The 4.4 m mast of a mobile robot stands on two feet. Each needs a flat, firm seat on a welded chassis whose top plate is only 6 mm thick and not flat enough.

- Datum: one corner screw of the foot, x lengthwise, y across.
- Six M12 screws at x = 0, 156 and 256 mm, y = 0 and 104 mm. They reach 15 mm below the foot.
- Two 8 mm dowels at x = 79 and 206 mm, y = 0, reach 19 mm below the foot. They are fitted on one side of the robot only.
- The foot is two plates, together covering x = -13 to 274 and y = -16 to 120 mm, with a 2 mm gap along y = 52.
- Both seats must lie in one plane.
- Each takes a fore-and-aft moment of 1 kN m in an emergency stop.
- 600 a year.

The seat has to be true after welding, so thickness must be left for machining. I cut the pad from S235 plate, weld it to the chassis and then face both pads in one set-up to 19 mm. Tapping and reaming follow, so that weld distortion doesn't move the holes.

The 19 mm takes the whole depth of the dowels and gives the M12 screws 15 mm of thread, 1.25 diameters. The moment puts about 1,000 / 0.256 / 2 = 2 kN on each end screw, which is light for M12.

The outline follows the foot, 287 x 136 mm with 10 mm corners. A 200 x 36 mm slot in the middle leaves the foot bearing along its two screw rows and reduces the area to face. Both pads get the dowel holes, so one piece serves left and right.

The part in CadQuery (millimetres):

```python
"""Mast pad. The brief's datum screw lies at x = 166, y = -52; z = 0 is the welded underside, and the foot stands on z = 19."""

import cadquery as cq

DOWEL = 8
DOWEL_FIT = 0.02


def grid(us, vs):
    return [(u, v) for v in vs for u in us]


def about(centre, points):
    return [(centre[0] + u, centre[1] + v) for u, v in points]


PAD_T = 19
FOOT = (153, 440, 262, 398)
FOOT_ROWS = (278, 382)
PAD_WINDOW = (200, 36)
FOOT_SCREWS, FOOT_DOWELS = grid((166, 322, 422), FOOT_ROWS), grid((245, 372), FOOT_ROWS[:1])
FOOT_X = (FOOT[0] + FOOT[1]) / 2
FOOT_Y = (FOOT[2] + FOOT[3]) / 2


pad = (
    cq.Workplane("XY")
    .pushPoints([(FOOT_X, 0)])
    .rect(FOOT[1] - FOOT[0], FOOT[3] - FOOT[2])
    .extrude(PAD_T)
    .edges("|Z")
    .fillet(10)
    .faces(">Z")
    .workplane(origin=(0, 0, PAD_T))
    .pushPoints([(FOOT_X, 0)])
    .slot2D(*PAD_WINDOW)
    .cutThruAll()
    .pushPoints(about((0, -FOOT_Y), FOOT_SCREWS))
    .hole(12)
    .pushPoints(about((0, -FOOT_Y), FOOT_DOWELS))
    .hole(DOWEL - DOWEL_FIT)
)

result = pad
```
